This part closes the top of a hollow wall module in an air shower and carries the roof. Its top face is the height datum; x (mm) runs from the passage face, y from the module's middle.

- The shell round it has inner faces at x 399 and y ±399, corners of radius 5. Stile returns line its ends up to x 65.
- The hollow stiles must be closed on top. Their hollows begin at x 1 and span y ±347 to ±398; beside them the stiles' lips stand at x 15 to 16, y ±325 to ±347, right up to the datum.
- A head rail covers x 0 to 15, down to 55. Below it, down to 75, a cover screws to a face at x 15: M5 standoffs (shank 7.1) at y ±250, 65 down.
- Roof: M6 at x 45, 340, y ±371.5.
- Cables: 80 mm grommets at x 80, y ±280.
- Crane: one M10 at x 210, y 333 or -333 by module, over a welded channel; on two slings 570 x 9.81 / 2 = 2.8 kN upward.
- 480 a year, all alike.

Shell, stiles and cover meet this pan at its edges, so it is a flat sheet with flanges turned down: DC01, 1.0 mm, laser-cut, folded, and powder-coated with the module.

The front flange is 75 deep. The head rail hides the first 55, and the last 20 are the face to which the cover is screwed. Beside it two ears run forward to x = 2 and close the hollow stiles.

The other three flanges are 20 deep and are spot-welded to the shell, which takes the crane's 2.8 kN. Those at the ends begin at x = 66, just behind the stile returns. Near the back corners the flanges stop short, because the shell's radius of 5 stands there.

The lifting hole, 11 mm, is cut at both y = 333 and -333, though each module uses only one. With the other holes also in pairs, one pan fits all four modules.

The part in CadQuery (millimetres):

```python
"""Top pan."""

import math
import cadquery as cq

PASSAGE_H = 2000
WALL_D = 400
MODULE_L = 800
SHEET = 1
SKIN_BEND = 5
FLANGE = 20
STILE_W, STILE_RETURN, REBATE, LIP = 55, 65, 15, 20
HEAD_RAIL_H = 55
UPPER_JOINT = 1625
END_Y = MODULE_L / 2
OPENING_Y = END_Y - STILE_W
DECK_SCREW_Y = 250
COVER_SCREWS = [(s * DECK_SCREW_Y, z) for z in (UPPER_JOINT + LIP / 2, PASSAGE_H - HEAD_RAIL_H - LIP / 2) for s in (-1, 1)]
STANDOFF_D = 7.1
ROOF_BOLTS = [(x, s * (END_Y - STILE_W / 2 - SHEET)) for x in (45, 340) for s in (-1, 1)]
ROOF_PORTS, ROOF_PORT_D = [(80, -280), (80, 280)], 80
LIFT_X = 210
LIFT_EYES = 666
CLEAR = {3: 3.4, 4: 4.5, 5: 5.5, 6: 6.6, 8: 9, 10: 11}


def flange(a, b, height, t):
    """A flange folded down from the edge a to b; the flat lies left of it, its outer face on z = 0."""
    along = cq.Vector(*b, 0) - cq.Vector(*a, 0)
    out = along.normalized().cross(cq.Vector(0, 0, 1))
    return (
        cq.Workplane(cq.Plane(origin=(*a, 0), xDir=out, normal=along))
        .moveTo(-t, 0)
        .lineTo(0, 0)
        .tangentArcPoint((2 * t, 2 * t), relative=False)
        .lineTo(2 * t, height)
        .lineTo(t, height)
        .lineTo(t, 2 * t)
        .tangentArcPoint((0, t), relative=False)
        .lineTo(-t, t)
        .close()
        .extrude(along.Length)
    )


def deck(front, t=SHEET):
    """A shelf across the module. Its front flange is the lip behind the panels, and its ears close the hollow stiles."""
    x0, x1, y = REBATE + 2 * t, WALL_D - SHEET - 2 * t, END_Y - SHEET - 2 * t
    lip_y, start, relief = OPENING_Y - LIP - 0.5, STILE_RETURN + 1, SKIN_BEND - 2 * t
    ear_x, ear_y = 2 * SHEET, OPENING_Y + 2 * SHEET + 0.5
    flat = cq.Workplane("XY").center((x0 + x1) / 2, 0).rect(x1 - x0, 2 * y).extrude(-t)
    ears = (
        cq.Workplane("XY")
        .pushPoints([((ear_x + x0) / 2, s * (ear_y + y) / 2) for s in (-1, 1)])
        .rect(x0 - ear_x, y - ear_y)
        .extrude(-t)
    )
    return (
        flat.union(ears)
        .union(flange((x0, lip_y), (x0, -lip_y), front, t))
        .union(flange((start, -y), (x1 - relief, -y), FLANGE, t))
        .union(flange((x1, relief - y), (x1, y - relief), FLANGE, t))
        .union(flange((x1 - relief, y), (start, y), FLANGE, t))
    )


def holes(d, places, plane="XY", origin=(0, 0, 0), reach=4):
    """Holes that reach so far to both sides of their places."""
    return cq.Workplane(plane, origin=origin).pushPoints(places).circle(d / 2).extrude(reach, both=True)


def standoff_holes(screws, deck_z):
    return holes(STANDOFF_D, [(y, z - deck_z) for y, z in screws], "YZ", (REBATE, 0, 0))


result = (
    deck(HEAD_RAIL_H + LIP)
    .cut(holes(CLEAR[6], ROOF_BOLTS))
    .cut(holes(ROOF_PORT_D, ROOF_PORTS))
    .cut(holes(CLEAR[10], [(LIFT_X, s * LIFT_EYES / 2) for s in (-1, 1)]))
    .cut(standoff_holes(COVER_SCREWS[2:], PASSAGE_H))
)
```
